Where the middle and end sheets of a robot's steel deck meet in a seam across the vehicle, something must hold up both edges under a 100 kg person. It is welded beneath the middle sheet, centred on the seam, and rests on two 10 mm stays about 430 mm to either side of the vehicle's centre, whose tops are 30 mm below the sheets. An opening in the deck for a moving lift begins 21 mm from the seam, and the shell's inner ledges are 1,190 mm apart; the yearly need is 80.

The stays fix the height at 30 mm, and the lift's opening limits the half-width to 21 mm. A standard 40 x 30 mm box fits both: it ends 1 mm short of the opening and, inside its 6 mm corners, gives each sheet a flat support 14 mm wide, less any gap at the seam.

Between the stays the span is about 860 mm. A person's 1 kN at the middle makes 215 Nm. With 3 mm walls the section modulus is about 3,100 mm³, so the stress is some 70 MPa and the sag about 1.4 mm, without counting the sheet that is welded to it. Mild steel S235 is ample.

The length of 1,176 mm leaves 7 mm at each end, so the deck can be lowered between the ledges without catching. It runs past the stays to support the seam almost to the shell.

There are no holes: the weld holds it to one sheet, and the other simply lies on it. The only work before welding is two saw cuts.

CAD program (CadQuery, mm):

```python
"""End bearer. Welded under the middle deck's edge; the end deck lies on its other half."""

import cadquery as cq

BEARER_H = 30
END_BEARER, END_BEARER_L = (40, BEARER_H, 3, 6), 1176  # under each deck seam: width, height, wall, corner


def box_section(w, h, wall, r):
    return (
        cq.Sketch()
        .rect(w, h)
        .vertices()
        .fillet(r)
        .reset()
        .face(cq.Sketch().rect(w - 2 * wall, h - 2 * wall).vertices().fillet(r - wall), mode="s")
    )


result = cq.Workplane("YZ").placeSketch(box_section(*END_BEARER)).extrude(END_BEARER_L / 2, both=True)
```
